A control panel sits sunk in the sloping face of a bench machine, and this piece forms the recess around and behind it. Measure from the middle of the window, with depth from the sloping sheet's inner face.

Requirements:
- The window is 176 × 78 mm; the recess walls line up with its edges and meet the sheet's inner face.
- The panel is 174 × 76 × 1.52 mm. Its back rests 10 mm deep.
- Four M3 panel screws at x ±81, y ±32.5 mm, driven from the front, with no access to hold a loose nut.
- Behind the panel, a controller with a 50 mm square clamp at x −34 and a switch body 22 × 30 mm at x 39 must pass, with room for wires.
- Fingers press keys and switch with about 5 N.
- Dry indoor air; corners are visible. 150 a year.

A frame with a ledge does the job: the panel lies on the ledge, and four walls run up to the window. I laser cut it from 1.52 mm DC01 steel and fold the walls up, since a drawn tray would need a tool that 150 a year cannot repay.

The walls' inner faces stand 176 and 78 mm apart. Overall height is 11.52 mm: 10 mm from ledge to sheet, plus the ledge itself.

The opening is 144 × 60 mm. It passes the 50 mm clamp with 5 mm above and below, and leaves ledges 16 mm wide at the two ends. The screws fall on those ends, in 4.2 mm holes for M3 clinch nuts, so nothing has to be held from behind.

At the bends the corners are relieved. Above them each wall runs to within 0.15 mm of the corner, which leaves a tight joint to weld and grind.

The part in OpenSCAD (millimetres):

```openscad
// Tray. Walls and ledge of the recess.
// The origin is behind the window's middle, on the ledge's back; z runs up to the sheet's inner face at z = TRAY_H.

$fn = 96;

T = 1.52;  // 16 gauge steel
BEND_R = 1;
BEND_OUT = BEND_R + T;
CLINCH_3 = 4.2;  // clinch nut hole for M3
RECESS_W = 176;
RECESS_H = 78;
RECESS_DEPTH = 10;
TRAY_H = RECESS_DEPTH + T;
TRAY_OPENING = [144, 60];
TRAY_GAP = 0.15;
PANEL_SCREW_PITCH = [162, 65];

function pair(half, other) = [[-half, other], [half, other]];

function corners(pitch) = concat(
    pair(pitch[0] / 2, -pitch[1] / 2),
    pair(pitch[0] / 2, pitch[1] / 2)
);

function arc(centre, r, from, to, steps = $fn / 4) = [
    for (i = [0:steps])
        let (a = from + (to - from) * i / steps)
            centre + r * [cos(a), sin(a)]
];

// A square bend in the sheet, its outside corner at the origin.
module bend_section(along_x, along_y) {
    centre = [BEND_OUT, BEND_OUT];
    polygon(concat(
        arc(centre, BEND_OUT, 180, 270),
        [[along_x, 0], [along_x, T]],
        arc(centre, BEND_R, 270, 180),
        [[T, along_y], [0, along_y]]
    ));
}

module rounded_rectangle(size, r) {
    offset(r = r)
        square([size[0] - 2 * r, size[1] - 2 * r], center = true);
}

module tray_openings() {
    rounded_rectangle(TRAY_OPENING, 3);
    for (p = corners(PANEL_SCREW_PITCH))
        translate(p)
            circle(d = CLINCH_3);
}

module wall(span, length) {
    translate([-span / 2 - T, 0, 0])
        rotate([90, 0, 0]) {
            linear_extrude(height = length - 2 * BEND_R, center = true)
                bend_section(BEND_OUT + 1, TRAY_H);
            // above the bend the walls close the corners
            linear_extrude(height = length - 2 * TRAY_GAP, center = true)
                translate([0, BEND_OUT])
                    square([T, TRAY_H - BEND_OUT]);
        }
}

module tray() {
    linear_extrude(height = T)
        difference() {
            square([RECESS_W - 2 * BEND_R, RECESS_H - 2 * BEND_R], center = true);
            tray_openings();
        }
    for (angle = [0, 180])
        rotate([0, 0, angle])
            wall(RECESS_W, RECESS_H);
    for (angle = [90, 270])
        rotate([0, 0, angle])
            wall(RECESS_H, RECESS_W);
}

tray();
```
